- One of two upright posts in the torso of a robot, 90 mm apart. They carry arms, display and head.
- Datum: the top of the steel foot plate. The neck plate's underside is 384.9 mm above it. Both plates and a 32 mm high shoulder bar, centred 323.9 mm up across the front, are joined to the posts for good.
- M5 screws cross the post from side to side at 168.9 and 238.9 mm for the display's bracket. On one post only, two more at 266.9 and 284.9 mm hold the neck drive.
- M5 screws cross it from front to back at 138.9 and 300.9 mm for the rear cover.
- The display bracket's flange lies 9.8 mm outboard of the post's centreline.
- Load: 50 N forwards at 300.9 mm, and 3 N m forwards from the tray.
- Indoors. 100 a year.

The post needs flat faces on all four sides for brackets and welds, so square tube suits it better than round. Mild steel welds readily to the plates.

The stock is 19.05 mm square with a 2 mm wall. Its side is 9.5 mm from the centreline, which leaves 0.3 mm to the display's flange. At the foot the moment is 50 x 0.301 + 3 = 18 N m; over 0.64 cm3 that is 28 MPa, far below yield.

The tube is sawn square to 384.9 mm, and its ends butt on both plates. All cross holes are 5.5 mm and go through both walls, so M5 screws pass from either side.

The neck drive needs its two holes on one post only. Both posts get them all the same: one part then serves left and right and cannot be welded in on the wrong side. The posts are painted with the welded spine.

The model, in CadQuery:

```python
"""Spine post."""

import cadquery as cq

PLATE_T = 6.35
TUBE, TUBE_R, FRAME_WALL, BAR_T = 19.05, 3, 2, 4.76  # 3/4 inch tube, 3/16 inch plate
WAIST_Z = 550
WAIST_TOP = WAIST_Z + PLATE_T
NECK_PLATE_Z = 946
SPINE_Z = WAIST_TOP + BAR_T
PILLAR_Z = (700, 862)
MOUNT_BOLTS = (730, 800)
CRADLE_BOLTS = (828, 846)
CLEAR = {3: 3.4, 4: 4.5, 5: 5.5, 6: 6.6}  # clearance holes

SPINE_L = NECK_PLATE_Z - SPINE_Z


def bores(plane, heights):
    """Round cutters that go through both walls, along the plane's normal."""
    return (
        cq.Workplane(plane)
        .pushPoints([(0, z - SPINE_Z) for z in heights])
        .circle(CLEAR[5] / 2)
        .extrude(TUBE, both=True)
    )


inside = (
    cq.Workplane("XY")
    .rect(TUBE - 2 * FRAME_WALL, TUBE - 2 * FRAME_WALL)
    .extrude(SPINE_L)
    .edges("|Z")
    .fillet(TUBE_R - FRAME_WALL)
)

tube = (
    cq.Workplane("XY")
    .rect(TUBE, TUBE)
    .extrude(SPINE_L)
    .edges("|Z")
    .fillet(TUBE_R)
    .cut(inside)
    .cut(bores("YZ", MOUNT_BOLTS + CRADLE_BOLTS))
    .cut(bores("XZ", PILLAR_Z))
)

result = tube
```
